Datum: top of the robot's 5 mm base plate, straight under the tilt axis. "Out" is measured from the robot's mid-plane.

- Carries the left end of a tilting ball-roller frame. Axis 7.5 up; the frame's plate has an 8 mm bore and its inner face is 38.5 out.
- Carries the left end of a kicking flap. Hinge 11.5 ahead and 19.5 up; the flap's side is 33.1 out.
- Seats a rubber block (9 long, 8 high, 5 wide) that ends the flap's swing. Seat centre 7.3 behind and 18.2 up, rising 28° rearward, just inside the flap's side.
- Anchors a light spring (1.4 N) on a 2.5 mm pin, 5.8 behind and 13.6 up.
- The base ends 7.5 ahead and may be drilled.
- Within 24 out, stay below 6.5 up: a kicker bar passes.
- Loads: 92 N rearward at the tilt axis, 210 N on the block.
- 16 a year.

Two axes, a stop and a spring anchor have to keep their places to each other, so one milled block of 6061-T6 holds them all.

A 5 mm upright fills the space between flap and frame, with 0.2 mm of play on each side. It leans forward over the base's edge to reach the hinge and ends in a 3.5 mm radius round it.

The flap's pin is pressed into a 4.5 mm hole. A 1 mm recess outside takes its head, as the frame's plate passes 0.2 mm away. The tilt pin slips into a 7 mm hole, where an M2.5 set screw from below holds it. That screw is set before the foot goes on the base.

The foot plate reaches inward under the kicker bar. At 5 mm thick it stays 1.5 below it, and has four M3 threads. A ledge, 5.2 wide and sloped at 28°, backs the rubber block squarely.

The model, in CadQuery:

```python
"""Left pivot foot. Its origin is on the base under the tilt axis, at the upright's inner face, 33.3 out; x points out, y to the rear and z up.
PIVOT and HINGE are y and z from the robot's centre and the floor."""

import math
import cadquery as cq


def polar(r, angle, at=(0, 0)):
    return at[0] + r * math.cos(math.radians(angle)), at[1] + r * math.sin(math.radians(angle))


def turned(point, angle):
    return polar(point[1], angle + 90, polar(point[0], angle))


DRILL_POINT = 0.3  # of a 118 degree drill, in diameters
LEAD_IN = 0.3
BASE_T = 5
BASE_Z = 5.5
BASE_TOP = BASE_Z + BASE_T
PIVOT = (-53.5, 18)
CHEEK_X = 38.5
PIVOT_SCREW = (2.5, 4)  # set screw
SIDE_PLAY = 0.2
UPRIGHT_T, UPRIGHT_H, UPRIGHT_BACK = 5, 23, 8.8
UPRIGHT_X = CHEEK_X - SIDE_PLAY - UPRIGHT_T
FOOT_IN, FOOT_T, FOOT_Y, FOOT_SCREWS = 19, 5, (-6.9, 17), [(x, y) for x in (23.2, 30.2) for y in (-2.5, 12)]
PIVOT_PIN = (7, 8)
FLAP_PIN = 4.5
SPRING_HOLE, SPARE_HOLE = (5.8, 13.6, 2.5), (-1.5, 17, 3)
FLAP_PIN_HEAD = (5.3, 1)
HINGE = (-65, 30)
TAIL_ANGLE = 58
TAIL_UNDER = -2
FLAP_SWING, BUMPER, BUMPER_REACH = 30, (9, 8, 5), 16  # length, height and width; a chip that misses the ball squeezes the pair by 40% at most, with 210 N each
LEDGE_W, LEDGE_Z = BUMPER[2] + SIDE_PLAY, 15.2  # the bumper's seat on the foot, and its underside

y, z = HINGE[0] - PIVOT[0], HINGE[1] - BASE_TOP
nose = UPRIGHT_H - z
seat = [turned((BUMPER_REACH + s * (BUMPER[0] / 2 + SIDE_PLAY), TAIL_UNDER - BUMPER[1]), TAIL_ANGLE - FLAP_SWING) for s in (-1, 1)]
low, high = [(y + dy, z + dz) for dy, dz in seat]
ear = (high[0], high[1] - 2)
# (y, z) or (y, z, radius)
corners = [(FOOT_Y[0], 0), (UPRIGHT_BACK, 0), (UPRIGHT_BACK, LEDGE_Z, 4.2), ear, (ear[0], UPRIGHT_H, 2), (y - nose, UPRIGHT_H, nose), (y - nose, z - 3, 6)]

upright = cq.Workplane("YZ").polyline([c[:2] for c in corners]).close().extrude(UPRIGHT_T)
for cy, cz, radius in (c for c in corners if len(c) == 3):
    upright = upright.edges(cq.selectors.NearestToPointSelector((UPRIGHT_T / 2, cy, cz))).fillet(radius)

foot = cq.Workplane("XY", origin=(FOOT_IN - UPRIGHT_X, FOOT_Y[0], 0)).box(
    UPRIGHT_X - FOOT_IN, FOOT_Y[1] - FOOT_Y[0], FOOT_T, centered=False
)
ledge = (
    cq.Workplane("YZ")
    .polyline([(low[0], LEDGE_Z), (UPRIGHT_BACK, LEDGE_Z), ear, high, low])
    .close()
    .extrude(-LEDGE_W)
)

# the pivot pin's blind bore, with its lead-in and the drill's point
pivot_z = PIVOT[1] - BASE_TOP
pin_r, drill_d = PIVOT_PIN[0] / 2, PIVOT_PIN[0] - 0.2
pivot_bore = (
    cq.Workplane("XY", origin=(0, 0, pivot_z))
    .polyline([
        (UPRIGHT_T, 0),
        (UPRIGHT_T, pin_r + LEAD_IN),
        (UPRIGHT_T - LEAD_IN, pin_r),
        (-0.6, pin_r),
        (-0.6, drill_d / 2),
        (-1.2, drill_d / 2),
        (-1.2 - DRILL_POINT * drill_d, 0),
    ])
    .close()
    .revolve(360, (0, 0), (1, 0))
)
screw_bore = cq.Workplane("XY", origin=(UPRIGHT_T / 2, 0, 0)).circle(PIVOT_SCREW[0] / 2).extrude(pivot_z)

outside = cq.Workplane("YZ", origin=(UPRIGHT_T, 0, 0))
part = (
    upright.union(foot)
    .union(ledge)
    .cut(pivot_bore)
    .cut(screw_bore)
    .copyWorkplane(outside)
    .pushPoints([(y, z)])
    .cboreHole(FLAP_PIN, FLAP_PIN_HEAD[0] + 0.2, FLAP_PIN_HEAD[1], UPRIGHT_T)
)
for *at, d in (SPRING_HOLE, SPARE_HOLE):
    part = part.copyWorkplane(outside).pushPoints([tuple(at)]).hole(d, UPRIGHT_T)

result = (
    part.copyWorkplane(cq.Workplane("XY", origin=(0, 0, FOOT_T)))
    .pushPoints([(sx - UPRIGHT_X, sy) for sx, sy in FOOT_SCREWS])
    .hole(3, FOOT_T)
)
```
